Design the cover that closes the pan motor of a camera head and holds its upper bearing. Heights are from the housing's front face, outward positive; x and y from the shaft axis, with the housing's tail toward -x.

- Bearing: 78 mm outside, 10 mm wide, its outer ring from -2 to 8 mm, held from below. It takes about 1 kN sideways and must line up with a second bearing in the housing.
- Lip seal: 78 mm outside, 5 mm wide, above the bearing, on a turning 70 mm flange.
- Housing: 130 mm motor bore. The windings stand 1 mm proud, between 106 and 124 mm diameter.
- Turning rotor hub, up to -2 mm: a sleeve of 66 mm outside, and round it a rim from 90 to 98 mm diameter.
- Cable bay to be covered: x from -102 to -54, y to ±64.5.
- Room: a turning neck at 18 mm; a fixed lid at x = -108.
- Rain falls on it.
- 25 a year.

Bearing and seal set the height. The bearing ends at 8 mm, 3 mm are left free, and the 5 mm seal finishes flush at 16 mm, so no water stands in its seat.

I mill it from 6061, because it is stiff enough and 25 a year don't pay for a die. One 77.97 mm bore takes both rings with a light press, and a 73 mm shoulder below it touches only the bearing's outer ring.

A spigot in a large bore would need a tight fit to centre the bearing. Here it has 0.2 mm of play and only guides the cover on. Two 5 mm pins at x = -46, y = ±58 do the locating and take the side load, and three M3 screws hold it down. One pin is round and the other a diamond, its lands square to the line between them, so the holes' distance may be 0.06 mm off. Anaerobic sealant between cover and housing keeps the rain out, and sealant fills the diamond's reliefs.

Inside, it is hollowed to a 3 mm web over the windings and a 2 mm wall over the cable bay.

The model, in CadQuery:

```python
"""Front cover. The housing's front face, from which the brief counts heights, is at z = 62."""

import cadquery as cq

CLEAR = {3: 3.4, 4: 4.5, 5: 5.5, 6: 6.6, 10: 10.5}
PRESS_FIT = 0.03  # interference of bearing and seal in their bore
HOUSING_TAIL = 130
HOUSING_T = 62
COVER_R, COVER_TAIL, COVER_CORNER = 67, 106, 8
FRONT_T = 16
COVER_WALL, FRONT_WEB = 2, 3  # the web carries the front bearing
FRONT_Z = HOUSING_T + FRONT_T
FRONT_SCREWS = [(-98, 0), (-36, 61), (-36, -61)]
FRONT_DOWELS = [(-46, 58), (-46, -58)]
FRONT_DOWEL_D = 5
FRONT_SPIGOT_FIT = 0.2  # the spigot only guides the cover onto its pins
STATOR_D = 130
BEARING_D = 78
FRONT_BEARING_Z = 60
SEAT_D = BEARING_D - PRESS_FIT
OUTER_LAND_D = 73
BEARING_BOSS_R = 42
BAY_X, BAY_Y = (-102, -54), 64.5


def box2(x0, x1, y0, y1, low, high):
    return cq.Workplane("XY", origin=((x0 + x1) / 2, (y0 + y1) / 2, low)).rect(x1 - x0, y1 - y0).extrude(high - low)


def turned(points):
    """Turns a section of (r, z) about the axis."""
    return cq.Workplane("XZ").polyline(points).close().revolve(360, (0, 0, 0), (0, 1, 0))


def front_lug(low, high):
    """The land round the screw at the tail, in cover and housing alike."""
    x = FRONT_SCREWS[0][0]
    return box2(-HOUSING_TAIL, x + 7.5, -4.5, 4.5, low, high).edges("|Z").fillet(4.4)


web_z = FRONT_Z - FRONT_WEB
bay_z = FRONT_Z - COVER_WALL

low, spigot_r = FRONT_BEARING_Z - 2, (STATOR_D - FRONT_SPIGOT_FIT) / 2

# Round about the axis, square toward the tail.
cover = (
    cq.Workplane("XY", origin=(0, 0, HOUSING_T))
    .moveTo(0, COVER_R)
    .lineTo(-COVER_TAIL, COVER_R)
    .lineTo(-COVER_TAIL, -COVER_R)
    .lineTo(0, -COVER_R)
    .threePointArc((COVER_R, 0), (0, COVER_R))
    .close()
    .extrude(FRONT_T)
    .edges("|Z and <X")
    .fillet(COVER_CORNER)
    .faces(">Z")
    .edges()
    .fillet(2)
)

spigot = turned([
    (0, low),
    (BEARING_BOSS_R, low),
    (BEARING_BOSS_R, low + 1),
    (spigot_r - 0.5, low + 1),
    (spigot_r, low + 1.5),
    (spigot_r, HOUSING_T),
    (0, HOUSING_T),
])

recess = (
    cq.Workplane("XY", origin=(0, 0, low))
    .circle((STATOR_D - 4.5) / 2)
    .circle(BEARING_BOSS_R)
    .extrude(web_z - low)
)

# The bay's corners are rounded for the cutter; the lug's end is round already.
bay = (
    box2(BAY_X[0] - 1, BAY_X[1] + 1, -BAY_Y, BAY_Y, HOUSING_T, bay_z)
    .cut(cq.Workplane("XY", origin=(0, 0, HOUSING_T)).circle((STATOR_D + 1) / 2).extrude(bay_z - HOUSING_T))
    .cut(front_lug(HOUSING_T, bay_z))
    .edges("|Z")
    .filter(lambda e: not -96 < e.Center().x < -90)
    .fillet(5.5)
)

seat = turned([
    (0, low),
    (OUTER_LAND_D / 2, low),
    (OUTER_LAND_D / 2, FRONT_BEARING_Z),
    (SEAT_D / 2, FRONT_BEARING_Z),
    (SEAT_D / 2, FRONT_Z - 0.6),
    (SEAT_D / 2 + 0.6, FRONT_Z),
    (0, FRONT_Z),
])

result = (
    cover.union(spigot)
    .cut(recess)
    .cut(bay)
    .cut(seat)
    .copyWorkplane(cq.Workplane("XY", origin=(0, 0, FRONT_Z)))
    .pushPoints(FRONT_SCREWS)
    .cboreHole(CLEAR[3], 6, 2.5, FRONT_T)
    .copyWorkplane(cq.Workplane("XY", origin=(0, 0, FRONT_Z)))
    .pushPoints(FRONT_DOWELS)
    .hole(FRONT_DOWEL_D, FRONT_T)
)
```
